A robot's wrist needs a housing for a 50 × 72 mm circuit board, which has four screws at 40 × 63 mm. It stands on a flat top face with two M6 threads 50 mm apart. From the thread nearer the tool motor, that motor begins 130 mm to the front, and the forearm swings past 44 mm to the far side. To the near side 90 mm are free. Two cables of 6.3 mm come in from the front, each through a bought grommet for a 16 mm hole in a 4 mm wall. A hose union with an M4 eye must also be held there. The board must be reachable from the far side. The wrist is wiped down and shaken at every cycle. 100 a year.

A hundred a year pays for no mould, and the shape has posts, feet and a side lug, so I print it in PA12. The box is 128 × 102 × 79 mm with 4 mm walls, which suit the grommets. It is open toward the forearm, and a flat lid closes it. The opening lies 34 mm from the threads, which leaves 10 mm for lid and screw heads.

Two pads lift the floor 2 mm off the wrist, so the box stands on known places. The M6 screws sit inside, and a 20 mm hole in the roof over each lets screw, washer and key through; rubber plugs close these holes.

The board stands on four 8 mm posts. Four columns along the walls take the lid's self-tapping screws in 2.3 mm holes. A 6 mm lug on the front wall holds the hose union, so a pull on the hose goes into the wall and not into the cables.

The part in CadQuery (millimetres):

```python
"""Wrist box. x runs to the rear, y up and z to the near side; the thread nearer the tool motor opens at (30, 80, -38)."""

import cadquery as cq

CLEAR = {3: 3.4, 4: 4.5, 5: 5.5, 6: 6.6, 8: 9, 10: 11, 12: 13.5, 16: 17.5}


def grid(xs, ys):
    return [(x, y) for x in xs for y in ys]


def pair(apart, middle=0):
    return middle - apart / 2, middle + apart / 2


BOARD_POST = 8
BLOCK_NEAR = 7
BLOCK_TOP = 80
WRIST_BOX, WRIST_BOX_WALL = [(0, BLOCK_TOP + 2, 3), (128, BLOCK_TOP + 2, 3), (128, 158, 10), (102, 184, 10), (0, 184, 6)], 4
WRIST_BOX_FEET, LID_SCREWS, LID_Z = [(30, -38), (80, -38)], [(8, 90), (120, 106), (100, 174), (8, 176)], -72
TOOL_BOARD_AT = (84, 130)
TOOL_BOARD_SCREWS = grid(pair(40), pair(63))
UNION_AT, UNION_D, UNION_EYE, UNION_LUG = (-24, 162, -54), 18, (9, 9), 6  # the hose union's place, its thickness along z, its eye from there, and the thickness of the lug that holds it
WRIST_BOX_GLANDS, KEY_HOLE = grid(pair(27, TOOL_BOARD_AT[1])[::-1], [-22]), 20  # in the roof, over each foot

UNION_SEAT = tuple(a + b for a, b in zip(UNION_AT, (*UNION_EYE, UNION_D / 2)))


def slab(corners, z0, z1):
    """A plate through corners (x, y, radius)."""
    body = (
        cq.Workplane("XY", origin=(0, 0, z0))
        .polyline([corner[:2] for corner in corners])
        .close()
        .extrude(z1 - z0)
    )
    for x, y, radius in corners:
        if radius:
            corner_edge = cq.selectors.NearestToPointSelector((x, y, (z0 + z1) / 2))
            body = body.edges(corner_edge).fillet(radius)
    return body


def rods(plane, origin, points, diameter, length):
    return cq.Workplane(plane, origin=origin).pushPoints(points).circle(diameter / 2).extrude(length)


BOX_FLOOR = BLOCK_NEAR - WRIST_BOX_WALL  # inner face of the wrist box's near wall
FOOT_SEAT_Y = BLOCK_TOP + 2 + WRIST_BOX_WALL
ROOF_Y = WRIST_BOX[-1][1]

box = slab(WRIST_BOX, LID_Z, BLOCK_NEAR).faces(">Z").edges().fillet(2.5)

cavity = (
    cq.Workplane("XY", origin=(0, 0, LID_Z))
    .polyline([corner[:2] for corner in WRIST_BOX])
    .close()
    .offset2D(-WRIST_BOX_WALL)
    .extrude(BOX_FLOOR - LID_Z)
    .cut(rods("XY", (0, 0, LID_Z), LID_SCREWS, 14, BOX_FLOOR - LID_Z))
)
box = box.cut(cavity).cut(rods("XY", (0, 0, LID_Z), LID_SCREWS, 2.3, 12))

box = box.union(rods("XY", (*TOOL_BOARD_AT, BOX_FLOOR), TOOL_BOARD_SCREWS, 7, -BOARD_POST))
box = box.cut(rods("XY", (*TOOL_BOARD_AT, BOX_FLOOR + 1.5), TOOL_BOARD_SCREWS, 2.3, -BOARD_POST - 1.5))

feet = (
    cq.Workplane("XZ", origin=(0, FOOT_SEAT_Y - 1, 0))
    .pushPoints(WRIST_BOX_FEET)
    .rect(24, 56)
    .extrude(WRIST_BOX_WALL + 1)
)
box = box.union(feet)

lug = slab([(-8, -9, 5), (17, -14, 0), (17, 6, 0), (-8, 6, 5)], 0, UNION_LUG)
box = box.union(lug.translate(UNION_SEAT))
box = box.cut(rods("XY", UNION_SEAT, [(0, 0)], CLEAR[4], UNION_LUG))

box = box.cut(rods("XZ", (0, FOOT_SEAT_Y, 0), WRIST_BOX_FEET, CLEAR[6], WRIST_BOX_WALL + 2))
box = box.cut(rods("YZ", (0, 0, 0), WRIST_BOX_GLANDS, 16, WRIST_BOX_WALL))
box = box.cut(rods("XZ", (0, ROOF_Y, 0), WRIST_BOX_FEET, KEY_HOLE, WRIST_BOX_WALL))

result = box
```
